On a toddler's tricycle the handlebar's 22 mm steel post sits inside a fork stem of 25 mm outside and 22.4 mm inside diameter, whose top 26 mm is slit 3 mm wide at the rear, and this piece must lock the two. Measured down from the stem's top, a bush face lies at 22.5 mm; at 11.2 mm the stem has an upright slot 6.2 mm wide at the front and the post a 6.2 mm hole, for a positive lock; a cover leaves 21 mm of radius round the stem and 30.5 mm to the rear. The piece must hold 17 N·m, stop the steering by meeting the ends of a notch, cut to suit, in the head tube at 20 mm radius behind the stem, and keep the fork from dropping out, in damp air, 60,000 times a year.

I wrap a strip round the stem and end it in two ears to the rear, so one M6 bolt closes the slit. The ears also meet the notch: 17 N·m at 20 mm is 850 N, which calls for steel. S355 strip, 3 x 22 mm, fills the height between bush and stem top, and its lower edge rests on the bush when the tricycle is lifted.

I estimate that the ears can pull 1.1 kN before they bend: the strip leaves the stem 10.7 mm from the bolt, and its section of 22 × 3² / 6 = 33 mm³ yields at 355 MPa. With friction of 0.15 at the post's 11 mm radius, 2π × 1,100 × 0.15 × 11 gives 11 N·m, short of the 17 N·m, so the grip takes up the play but is not the lock. An M6 thread at the front takes a short screw through stem and post, which holds the full load even if the bolt slackens: 17 N·m at 11 mm is 1,550 N, which presses with 215 MPa on the post's 1.2 mm wall of S235.

The ears stand 3 mm apart and reach 30 mm, with the bolt hole at 23 mm. The strip is wrapped on a forming machine, drilled and tapped afterwards because the holes lie close to the bends, then tumbled and zinc plated.

The model, in FreeCAD:

```python
"""Clamp. A strip wrapped round the slit stem, with two ears for the bolt and a thread for the key screw.

The origin is on the stem's axis at half the strip's height, 11.2 mm below the stem's top; x points to the rear and z up.
"""

from math import asin, atan2, cos, degrees, hypot, radians, sin
import FreeCAD as App
import Part
from FreeCAD import Vector

M6_HOLE = 6.6
FORK_D = 25
CLAMP_T, CLAMP_H, EAR_GAP, EAR_END, CLAMP_BOLT_X, EAR_BEND = 3, 22, 3, 30, 23, 4
KEY_SCREW = 6
EAR_HALF = EAR_GAP / 2 + CLAMP_T


def polar(r, angle):
    return r * cos(radians(angle)), r * sin(radians(angle))


NECK = 1  # straight between the wrap and each ear
REACH = FORK_D / 2 + CLAMP_T + EAR_BEND
WRAP_START = degrees(asin((EAR_HALF + EAR_BEND) / hypot(REACH, NECK)) + atan2(NECK, REACH))
EAR_L = EAR_END - polar(REACH, WRAP_START)[0] - polar(NECK, WRAP_START)[1]


def clamp_side(t):
    """The strip's outline from ear to ear, t out from its inner face."""
    ear_y = EAR_GAP / 2 + t
    bend_x = EAR_END - EAR_L
    bend_r = EAR_BEND + CLAMP_T - t
    wrap_r = FORK_D / 2 + t
    dx, dy = polar(bend_r, 225 + WRAP_START / 2)
    mid_x, mid_y = bend_x + dx, EAR_HALF + EAR_BEND + dy
    wrap_x, wrap_y = polar(wrap_r, WRAP_START)
    dx, dy = polar(NECK, WRAP_START - 90)
    neck_x, neck_y = wrap_x + dx, wrap_y + dy
    edges = [Part.Arc(Vector(wrap_x, wrap_y, 0), Vector(-wrap_r, 0, 0), Vector(wrap_x, -wrap_y, 0)).toShape()]
    for s in (1, -1):
        end = Vector(EAR_END, s * ear_y, 0)
        bend = Vector(bend_x, s * ear_y, 0)
        mid = Vector(mid_x, s * mid_y, 0)
        neck = Vector(neck_x, s * neck_y, 0)
        wrap = Vector(wrap_x, s * wrap_y, 0)
        edges += [
            Part.LineSegment(end, bend).toShape(),
            Part.Arc(bend, mid, neck).toShape(),
            Part.LineSegment(neck, wrap).toShape(),
        ]
    return edges


ear_ends = [
    Part.LineSegment(Vector(EAR_END, s * EAR_GAP / 2, 0), Vector(EAR_END, s * EAR_HALF, 0)).toShape()
    for s in (1, -1)
]
outline = Part.Wire(Part.sortEdges(clamp_side(0) + clamp_side(CLAMP_T) + ear_ends)[0])
outline.translate(Vector(0, 0, -CLAMP_H / 2))
strip = Part.Face(outline).extrude(Vector(0, 0, CLAMP_H))
bolt_hole = Part.makeCylinder(M6_HOLE / 2, 2 * FORK_D, Vector(CLAMP_BOLT_X, -FORK_D, 0), Vector(0, 1, 0))
key_hole = Part.makeCylinder(KEY_SCREW / 2, FORK_D, Vector(0, 0, 0), Vector(-1, 0, 0))

result = strip.cut(bolt_hole).cut(key_hole)
Part.show(result)
```
